We need the piece of track floor where the plant's cables come in. Measure from the bed's centre line and from the bolted joint between its two sections. The side beams stand 830 mm apart. The floor rests on cross members 80 mm wide at 400, 1,450 and 2,500 mm from the joint, sharing the last one with the next sheet, and on the joint's flange.

Six cables with 26 mm plugs rise from below to a terminal box whose sockets are 180 mm from the joint. The box is centred 45 mm left and held by four M6 screws, at 209 left and 119 right, 50 and 160 from the joint. An M6 earth screw goes 235 right, 100 from the joint. A chain trough, 25 mm up, covers the strip from 35 left to 215 right, from 270 mm onward. It stands on two 25 mm square tubes, centred 15 left and 195 right, which are welded to the floor from 310 mm onward. Drives pass 28 mm over the floor, and a 12 kg reducer may be set down on it. Twenty a year.

The sheet closes the floor between the beams, a space of 830 × 2,500 mm from the joint to the middle of the last cross member. It stops 1 mm short at each edge, so it is 828 × 2,498 mm. At the full size, a frame 1 mm out would keep it from dropping in, and its end could stand out of the joint's face. The welds to the frame bridge the gap. Laser-cut 3 mm S235 is enough, since cross members and beams carry it, the trough's tubes lie across the cross members, and the heaviest loose thing set on it is 12 kg.

The cable opening is 140 × 180 mm, centred on the terminal box and 560 mm from the joint. Its edge stays 30 mm clear of the nearest cross member. The trough and its left tube cover the right-hand 60 mm, which leaves 80 × 180 mm open from above; the 26 mm plugs pass one after another. The corners have a 30 mm radius and both edges are broken by 0.4 mm, because cables rub there. That only takes off the burr, and the bare steel could still wear through a cable's sheath. So a rubber edge strip for 3 mm sheet is pushed on round the open part, up to the trough's tube on both sides, after the frame is painted and before the cables are drawn in. With up to 5 mm of rubber on each edge, 75 × 170 mm stays open for the plugs.

A 3 mm sheet is thin for M6 threads. The five screw points are therefore 8.7 mm holes for clinch nuts, pressed in from below so that the top stays flat.

The model, in build123d:

```python
"""Entry sheet.

The origin is the middle of the sheet's underside: the joint is at y = 1250, and left is -x.
BOX_Y and ENTRY_Y are measured from the track's near end, where the joint is at MIDDLE.
"""

from build123d import *

CLINCH = (8.7, 0.9, 11, 4)  # self-clinching nut M6: shank and its length, body and its height
DEBURR = 0.4
SHEET_T = 3
SIDES = (-1, 1)
BEAM_W = 100
BEAM_OUT = 515
BEAM_IN = BEAM_OUT - BEAM_W
SECTION_L, END_T = 5000, 30
MIDDLE = END_T + SECTION_L
FLOOR_W, FLOOR_L = 2 * BEAM_IN, SECTION_L / 2
FLOOR_PLAY = 1  # at each edge, so that the sheet drops into the welded frame
BOX_X = -45
BOX_Y = 5000
BOX_W = 300
BOX_EAR = 14
BOX_HOLES = [(s * (BOX_W / 2 + BOX_EAR), y) for s in SIDES for y in (-130, -20)]  # all on the near section, which it stays with in transport
BED_EARTH = (280, -70)  # from the terminal box
ENTRY_Y, ENTRY_W, ENTRY_L, ENTRY_R = 4470, 140, 180, 30  # opening for the plant's cables; a rubber edge strip is pushed on after painting
ENTRY_SHEET_Y = MIDDLE - FLOOR_L / 2
ON = (Align.CENTER, Align.CENTER, Align.MIN)
UNDER = (Align.CENTER, Align.CENTER, Align.MAX)


def level(points, z):
    return Locations(*[(x, y, z) for x, y in points])


def drilled(d, depth):
    Cylinder(d / 2, depth, align=UNDER, mode=Mode.SUBTRACT)


ENTRY_HOLES = [(BOX_X + x, BOX_Y - ENTRY_SHEET_Y + y) for x, y in [*BOX_HOLES, BED_EARTH]]


def entry_opening():
    with BuildSketch() as opening:
        with Locations((BOX_X, ENTRY_Y - ENTRY_SHEET_Y)):
            RectangleRounded(ENTRY_W, ENTRY_L, ENTRY_R)
    return opening.sketch


with BuildPart() as sheet:
    Box(FLOOR_W - 2 * FLOOR_PLAY, FLOOR_L - 2 * FLOOR_PLAY, SHEET_T, align=ON)
    extrude(entry_opening(), SHEET_T, mode=Mode.SUBTRACT)
    chamfer([edge for face in sheet.faces().filter_by(Axis.Z) for edge in face.inner_wires().edges()], DEBURR)
    with level(ENTRY_HOLES, SHEET_T):
        drilled(CLINCH[0], SHEET_T)

result = sheet.part
```
